Behind the right-hand door of a two-door outdoor cabinet, this part turns with the handle's spindle through 90°, catches the left-hand door's flange and drives two latch rods 29 mm, one up and one down. From the spindle's axis and the door's outer face, seen latched from the front: the spindle's shoulder, ringed by a disc spring of 16.3 mm bore, is 18 mm behind, with an 11 mm square 3.6 mm long and an M10 nut; the flange's edge is 44 mm to the left and its rear face 17.4 mm behind; the rods stand in line with the axis on M6 shoulder screws seated 22 mm behind and held by flange nuts from the front; and fixed stops stand 12 mm to the right, 26.5 mm up, and, for the free position, 10 mm to the right, 45 mm down. A hand can drive it against a stop or jammed rod with 20 N m, and 400 are made a year.

One flat piece can do both jobs: a crank bar for the rods and a tongue for the flange. It is laser cut from 4 mm S235, bent once at the tip and zinc plated against damp.

The 6.3 mm holes are 29 mm above and below the axis, so a quarter turn gives the rods their 29 mm. Latched, both pivots are in line with the spindle, and a push along a rod has no lever to turn it.

The tongue stands 0.6 mm behind the flange and runs flat to about 8 mm past its edge. From there a 17 mm ramp at 20° sets the tip 5.8 mm further back, so it still enters when the doors are not quite together, and draws them in.

Across the square hole the 24 mm bar keeps 4 × (24³ − 11.3³) / (6 × 24) = 344 mm³, so 20 N m bends it to 58 MPa; the twist from a jammed rod is to be tested. The 4 mm thickness stands 0.4 mm proud of the spindle's square, so the nut clamps it.

The model, in build123d:

```python
"""Cam. A crank bar for the two rods, and a tongue whose bent tip rides up behind the left door.

The origin is on the spindle's axis at its shoulder, 18 mm behind the door's outer face; x is to the right, y up and z out of the door.
"""

from math import cos, radians, sin
from build123d import *

PLAY = 0.3
CAM_T, CAM_W, CRANK = 4, 24, 29
TONGUE, TONGUE_W, RAMP, RAMP_ANGLE, TIP_R = 53, 20, 17, 20, 3
SQUARE = 11
PIVOT_M = 6


def toward(point, length, angle):
    return point[0] + length * cos(radians(angle)), point[1] + length * sin(radians(angle))


def bent(t, *points, r=None):
    """Section of sheet t thick that lies to the left of the path, with inside radius r."""
    r, path = r or t, [Vector(point) for point in points]
    left = [Vector(0, 0, 1).cross(b - a).normalized() for a, b in zip(path, path[1:])]
    turns = list(zip(left[:1] + left, left + left[-1:]))
    other = [p + (a + b) * t / (1 + a.dot(b)) for p, (a, b) in zip(path, turns)]
    with BuildSketch(mode=Mode.PRIVATE) as section:
        Polygon(*path, *other[::-1], align=None)
        for p, q, (a, b) in list(zip(path, other, turns))[1:-1]:
            for corner, radius in zip((p, q) if a.cross(b).Z < 0 else (q, p), (r, r + t)):
                fillet(section.vertices().sort_by_distance(corner)[0], radius)
    return section.sketch


def tip_corners(strip, axis):
    return strip.faces().sort_by(axis)[-1].edges().sort_by(SortBy.LENGTH)[:2]


with BuildPart() as cam:
    with BuildSketch(Plane.XZ):
        add(bent(CAM_T, (0, 0), (-TONGUE, 0), toward((-TONGUE, 0), RAMP, 180 + RAMP_ANGLE)))
    extrude(amount=TONGUE_W / 2, both=True)
    fillet(tip_corners(cam, -Axis.X), TIP_R)
    with BuildSketch():
        SlotCenterToCenter(2 * CRANK, CAM_W, rotation=90)
    extrude(amount=-CAM_T)
    with BuildSketch():
        Rectangle(SQUARE + PLAY, SQUARE + PLAY)
        with GridLocations(0, 2 * CRANK, 1, 2):
            Circle((PIVOT_M + PLAY) / 2)
    extrude(amount=-CAM_T, mode=Mode.SUBTRACT)

result = cam.part
```
